- Carries a rotary table's worm shaft and, swung 60° by hand, takes the worm out of mesh.
- Datum (mm): axis of the body's 30 bore; z 0 at its 46 boss face, outward positive. 0° points to the table's face; the worm wheel's axis is 42 away at 90°.
- Worm shaft: in mesh its axis is 3 off at 0°. Journals 14.96; 15 × 21 thrust washers at z −58 and 17. Worm 13.6 outside, wheel 74.8.
- Coming from the body at 0°: a 4.5 lock screw tip at z −9, and a 6.76 brass shoe at z −21 whose 20° flat stops outward movement. Oil enters beside the shoe.
- Stop pin: 4 across, 19 out at 270°, reaching z −10. Hand lever: M6, at 80°.
- Vernier collar: 26 bore, on the shaft's axis, from z 8.5.
- Worm thrust: 833 N either way, 303 N off the wheel.
- 1,500 a year.

A sleeve with an offset bore moves the shaft aside inside a plain round hole, without slides. With 3 mm of offset, 60° withdraws the worm 3 × sin 60° = 2.6 mm, and its crests then clear the wheel by 0.4 mm.

I turn it from ductile iron, which runs well against an oiled steel shaft without a bush and is tough enough for a thin wall. The nose is turned on the bore's offset axis, so the vernier collar stays true to the shaft.

The 46 mm flange takes inward thrust on the boss face. Outward thrust goes through a 20° groove flank to the shoe. That groove's 24.6 mm floor leaves 12.3 − 3 − 7.5 = 1.8 mm of wall on the thin side. It also collects oil, which a 3 mm hole leads to the shaft.

The lock screw presses in a second groove, 1 mm deep, so its marks can't scrape the body's bore. The flange holds the stop pin and has a flat, tapped M6, for the lever.

The part in CadQuery (millimetres):

```python
"""Eccentric sleeve."""

from math import radians, tan
import cadquery as cq

BOSS_END = 87
BOSS_D = 46
OIL_HOLE = 3
THROW = 3
PLAY = 0.04
TABLE_D = 125
SLEEVE_D, SLEEVE_L, FLANGE_T, NOSE_D, NOSE_L = 30, 58, 8.5, 26, 8.5  # the flange is BOSS_D across
KEEPER_X = 66
KEEPER_GROOVE_D = 24.6
KEEPER_GROOVE_W = 6
FLANK = 20
SHOE_D = 6.8
SHOE_FACE = 3
SHOE_R = KEEPER_GROOVE_D / 2 + 0.4
LOCK_X, LOCK_GROOVE_W, LOCK_GROOVE_D = 78, 6, 28
PIN_D = 4
PIN_R = 19
OIL_WAY_TURN = 45
SLEEVE_LEVER_TURN, LEVER_SEAT = 80, BOSS_D / 2 - 0.5
SHAFT_D = 15
LEVER_THREAD = 6
LEVER_THREAD_L = 9


def radial(r, z):
    """A place on the +X side of a round piece, with its Z pointing outward."""
    return cq.Workplane("YZ", origin=(r, 0, z))


def turned(outline):
    """A body of revolution about Z, from its half section as (diameter, z)."""
    return (
        cq.Workplane("XZ")
        .polyline([(d / 2, z) for d, z in outline])
        .close()
        .revolve(360, (0, 0, 0), (0, 1, 0))
    )


def groove(floor, start, end):
    return turned([(floor, start), (TABLE_D, start), (TABLE_D, end), (floor, end)])


SHOE_TOE = SHOE_FACE * tan(radians(FLANK)) - (SHOE_D - PLAY) / 2  # where the shoe's flat meets its end
FLANK_FOOT = KEEPER_X - BOSS_END + SHOE_TOE + (SHOE_R - KEEPER_GROOVE_D / 2) * tan(radians(FLANK))
SLEEVE_FLANK = [
    (SLEEVE_D + 1, FLANK_FOOT - (SLEEVE_D + 1 - KEEPER_GROOVE_D) / 2 * tan(radians(FLANK))),
    (KEEPER_GROOVE_D, FLANK_FOOT),
    (KEEPER_GROOVE_D, FLANK_FOOT + 1),
]
SLEEVE_GROOVES = [
    (KEEPER_GROOVE_D, FLANK_FOOT, FLANK_FOOT + KEEPER_GROOVE_W),
    (LOCK_GROOVE_D, LOCK_X - BOSS_END - LOCK_GROOVE_W / 2, LOCK_X - BOSS_END + LOCK_GROOVE_W / 2),
]

oil_way = (
    radial(KEEPER_GROOVE_D / 2, FLANK_FOOT + KEEPER_GROOVE_W / 2)
    .circle(OIL_HOLE / 2)
    .extrude(-SHAFT_D / 2)
    .rotate((0, 0, 0), (0, 0, 1), OIL_WAY_TURN)
)
lever_hole = (
    radial(LEVER_SEAT, FLANGE_T / 2)
    .rect(BOSS_D, FLANGE_T)
    .extrude(1)
    .union(radial(LEVER_SEAT, FLANGE_T / 2).circle(LEVER_THREAD / 2).extrude(-(LEVER_THREAD_L + 3)))
    .rotate((0, 0, 0), (0, 0, 1), SLEEVE_LEVER_TURN)
)

sleeve = (
    cq.Workplane("XY")
    .circle((SLEEVE_D - PLAY) / 2)
    .extrude(-SLEEVE_L)
    .union(cq.Workplane("XY").circle(BOSS_D / 2).extrude(FLANGE_T))
    .union(cq.Workplane("XY", origin=(THROW, 0, FLANGE_T)).circle((NOSE_D - PLAY) / 2).extrude(NOSE_L))
)
sleeve = sleeve.faces("<Z or >Z").edges().chamfer(0.5)
for sizes in SLEEVE_GROOVES:
    sleeve = sleeve.cut(groove(*sizes))
sleeve = sleeve.cut(turned([*SLEEVE_FLANK, (SLEEVE_D + 1, FLANK_FOOT + 1)]))
sleeve = (
    sleeve.copyWorkplane(cq.Workplane("XY", origin=(0, 0, FLANGE_T + NOSE_L)))
    .pushPoints([(THROW, 0)])
    .hole(SHAFT_D)
    .pushPoints([(0, -PIN_R)])
    .hole(PIN_D)
)
sleeve = sleeve.cut(oil_way).cut(lever_hole)

result = sleeve
```
